- A spring draws the tapered plug of a selector valve into its seat. This part ties the spring to the plug's narrow end, and comes off for cleaning with a coin or screwdriver.
- Datum: the plug's end face, outward positive. The face is 6.2 mm across, chamfered from a 6.8 mm stem.
- Plug: M4.5 x 0.75 internal thread, 7.2 mm deep.
- Spring: round the plug, 7.2 mm inside and 8.8 mm outside. It ends level with the face and pushes outward with about 14 N, all the time.
- The spring stands in a 9.2 mm hole in a fixed boss, which ends at -0.6 mm. The part turns 90° with the plug and must not rub on the boss.
- Reagent may splash on it; 10 to 30 °C.
- One per valve, 1,500 valves a year.

What is needed is a short screw with a wide head. I mould it in PP, which resists the splashes; the 0.75 mm pitch is coarse enough to form in the mould on a part this small.

The head is 10 mm across, so it covers the whole 8.8 mm spring. It tightens against the plug's end face, which fixes the spring's length and keeps the head 0.6 mm clear of the boss.

PP creeps under a steady load, so the stress must stay low. The thread's root is about 3.6 mm, with a 1.6 mm hole up its middle: 14 N on 8 mm² is 1.8 MPa. The hole is there to avoid a thick core that would sink and distort the thread. The stud is 6 mm long and ends before the plug's thread does.

A slot 1.6 mm wide and 1.1 mm deep runs right across the 2.4 mm head for a coin. It leaves 1.3 mm of solid material between slot and hole. The outer edge is rounded.

CAD program (OpenSCAD, mm):

```openscad
// Selector cap. z = 0 is the plug's end face; z runs into the plug, against the brief's outward direction.

$fn = 96;

COIN_SLOT = [1.6, 1.1];  // width, depth
CAP_M = [4.5, 0.75];
CAP_L = 6;

HEAD_D = 10;
HEAD_H = 2.4;
HEAD_DRAFT = 3;
HEAD_FILLET = 1.5;
BORE_D = 1.6;
BORE_DRAFT = 1;
SLOT_DRAFT = 2;
eps = 0.01;

// The head, narrowing downward to a rounded rim, with the pin on top.
module body() {
    steps = 24;
    z = HEAD_FILLET - HEAD_H;
    r = HEAD_D / 2 + z * tan(HEAD_DRAFT) - HEAD_FILLET / cos(HEAD_DRAFT);
    rim = [
        for (i = [0 : steps])
            let (a = -90 + i * (90 - HEAD_DRAFT) / steps)
            [r + HEAD_FILLET * cos(a), z + HEAD_FILLET * sin(a)]
    ];

    rotate_extrude()
        polygon(concat(
            [[0, -HEAD_H]],
            rim,
            [
                [HEAD_D / 2, 0],
                [CAP_M[0] / 2, 0],
                [CAP_M[0] / 2, CAP_L],
                [0, CAP_L]
            ]
        ));
}

// A blind bore down the pin that narrows toward its floor.
module bore() {
    cylinder(
        h = CAP_L + eps,
        r1 = BORE_D / 2 - CAP_L * tan(BORE_DRAFT),
        r2 = BORE_D / 2 + eps * tan(BORE_DRAFT)
    );
}

// A slot across the head's underside that narrows toward its floor.
module coin_slot() {
    mouth = COIN_SLOT[0] / 2 + eps * tan(SLOT_DRAFT);
    floor_x = COIN_SLOT[0] / 2 - COIN_SLOT[1] * tan(SLOT_DRAFT);

    rotate([90, 0, 0])
        linear_extrude(height = 12, center = true)
            polygon([
                [-mouth, -HEAD_H - eps],
                [mouth, -HEAD_H - eps],
                [floor_x, COIN_SLOT[1] - HEAD_H],
                [-floor_x, COIN_SLOT[1] - HEAD_H]
            ]);
}

difference() {
    body();
    bore();
    coin_slot();
}
```
